A rover's gripper is opened and closed by a brass nut that slides along the hand's axis. This part turns the motor's rotation into that movement. Distances are from the motor's face.

- Motor: 200 rpm, 0.9 N m; shaft 8 mm in diameter and 20 mm long, with a key 2 mm wide and 12 mm long.
- From 2.5 to 54 mm the part turns inside a 14 mm bore.
- A bearing of 8 mm bore sits from 55 to 66 mm and takes the thrust. It must be held from both sides.
- The nut is 14 mm long and its thread follows this part's. Its centre travels from 100 to 118 mm, in about 5 s.
- Force at the nut: 900 N, 1,400 N at peak.
- A stop collar, 8 mm long with a 6.1 mm bore and a 2 mm cross pin, ends the opening stroke.
- Dust and some rain reach it. One a year.

An M8 × 1.25 thread answers most of this. At 200 rpm it moves the nut 4.2 mm/s, and with greased threads 0.9 N m gives about 1.1 kN. Its size also suits the bearing's 8 mm bore, and a lock nut on the same thread holds the bearing against an 11 mm shoulder.

Gripping pulls on the screw, so its main load cannot buckle it. At 1,400 N the thread's section sees 38 MPa.

The motor end is 13 mm thick, 0.5 mm clear of the bore around it. Its blind socket has a keyway that ends in a turned groove, where the slotting tool runs out.

The thread ends at 125 mm, at the nut's front face when fully open. A 6 mm tip beyond carries the collar. A centre in that tip lets the tailstock support the 129 mm part. It is a 60° centre hole with a 1.25 mm pilot and a 2.65 mm mouth, for in a plain 90° cone a 60° tailstock centre would bear only on its point. At 2.8 mm deep it ends 1.2 mm short of the cross pin's hole. Stainless 303 resists rain and turns well.

The model, in build123d:

```python
"""Lead screw. z runs along the hand's roll axis, away from the motor, whose face lies at z = -24."""

from functools import cache
from math import asin, cos, degrees
from build123d import *

EDGE = 0.4  # chamfer of turned edges
LEAD_IN = 0.6  # chamfer where a bearing, seal or spigot enters
BEARINGS = {"608": (8, 22, 7), "8x22x11": (8, 22, 11), "7002": (15, 32, 9), "6804": (20, 32, 7), "6906": (30, 47, 9), "6810": (50, 65, 7)}  # ISO 15: bore, outside, width
JAW_MOTOR = (36, 27, 80, 22, 28, 3, 8, 20, 2, 12)
MOTOR_PILOT_H = 2.5
KEYWAY = {8: 5, 10: 6.4, 12: 7.8, 30: 18.3}  # DIN 6885: from the axis to the floor of the hub's keyway
RUN_OUT = 3  # width of the groove in which a blind keyway ends
RING_X = (27, 42)
COLLAR_X = (-24, -12)
JAW_PIVOT = (54, 25)
JAW_LINK_PIN = (58, 2)
JAW_RANGE = (0, 21)
LINK_L = 40
NUT_L = 14
NUT_PIN = 10
LEAD_D, LEAD_SOCKET, LEAD_SHANK, LEAD_TIP = 8, 13, 11, 6
CENTRE_PILOT, CENTRE_MOUTH, CENTRE_DEPTH = 1.25, 2.65, 2.8  # 60-degree centre hole in the tip: diameters, and depth to the drill's point
STOP_COLLAR = (12, 8)
STOP_PIN = (2, 10)
X = Vector(1, 0, 0)
Z = Vector(0, 0, 1)


def facing(at, normal, x_dir=None):
    """A place whose z points along the normal."""
    return Plane(origin=at, z_dir=normal, x_dir=x_dir).location


def profile(*corners):
    """The (radius, z) outline of a turned piece, from corners (diameter, z) or (diameter, z, chamfer)."""
    flat, points = [Vector(c[0] / 2, c[1]) for c in corners], []
    for k, corner in enumerate(corners):
        here, beside = flat[k], (flat[k - 1], flat[(k + 1) % len(flat)])
        points += [here + (other - here).normalized() * corner[2] for other in beside] if len(corner) > 2 else [here]
    return [(round(p.X, 3), round(p.Y, 3)) for p in points]


def turned(points):
    """A (radius, z) outline revolved about z."""
    return Solid.revolve(Face(Wire.make_polygon([(r, 0, z) for r, z in points])), 360, Axis.Z)


def socket_sizes(motor):
    """Of the blind bore for a motor's keyed shaft: the keyway's depth, the diameter of its run-out, and the bore's depth."""
    keyway = motor[9] + 3
    return keyway, 2 * KEYWAY[motor[6]] + 0.6, keyway + RUN_OUT + 1


def shaft_socket(motor):
    """That bore down -z, with its keyway and the groove that lets the slotting tool run out."""
    (keyway, groove, depth), d = socket_sizes(motor), motor[6]
    with BuildPart() as socket:
        add(turned(profile((0, 0), (d, 0), (d, -keyway), (groove, -keyway), (groove, -keyway - RUN_OUT), (d, -keyway - RUN_OUT), (d, -depth), (0, -depth - 0.3 * d))))
        Box(KEYWAY[d], motor[8], keyway, align=(Align.MIN, Align.CENTER, Align.MAX))
    return socket.part


def within(place, points):
    """Where points (x, y) of a place lie, seen along z."""
    return [tuple((place * Pos(*xy)).position)[:2] for xy in points]


def nut_place(opening):
    """How far along the roll axis the nut stands at an opening of the jaws, and the slope of its links."""
    x, y = within(Location(JAW_PIVOT, opening), [JAW_LINK_PIN])[0]
    slope = asin((y - NUT_PIN) / LINK_L)
    return x - LINK_L * cos(slope), degrees(slope)


THRUST_X = RING_X[1] - BEARINGS["8x22x11"][2]  # two rows in angular contact: the screw's 1400 N count as 1.1 kN, of 2.6 static
SPINDLE_END = COLLAR_X[0] + MOTOR_PILOT_H
LEAD_START = SPINDLE_END + 2.5
THREAD_END = round(nut_place(JAW_RANGE[1])[0] + NUT_L / 2, 1)  # the nut's face, with the jaws wide open
LEAD_END, STOP_PIN_X = THREAD_END + STOP_COLLAR[1] + 1, THREAD_END + STOP_COLLAR[1] / 2
LEAD_SCREW = profile(
    (0, LEAD_START), (LEAD_SOCKET, LEAD_START, EDGE), (LEAD_SOCKET, LEAD_START + 24), (LEAD_SHANK, LEAD_START + 25), (LEAD_SHANK, THRUST_X), (LEAD_D, THRUST_X),
    (LEAD_D, THREAD_END, LEAD_IN), (LEAD_TIP, THREAD_END), (LEAD_TIP, LEAD_END, EDGE),
    (CENTRE_MOUTH, LEAD_END), (CENTRE_PILOT, LEAD_END - (CENTRE_MOUTH - CENTRE_PILOT) / 2 * 3 ** 0.5), (CENTRE_PILOT, LEAD_END - CENTRE_DEPTH + 0.3 * CENTRE_PILOT), (0, LEAD_END - CENTRE_DEPTH),
)


@cache
def make_lead_screw():
    with BuildPart() as screw:
        add(turned(LEAD_SCREW))
        with Locations(facing((0, 0, LEAD_START), -Z, X)):
            add(shaft_socket(JAW_MOTOR), mode=Mode.SUBTRACT)
        with Locations(facing((0, 0, STOP_PIN_X), X)):
            Hole(STOP_PIN[0] / 2)
    return screw.part


result = make_lead_screw()
```
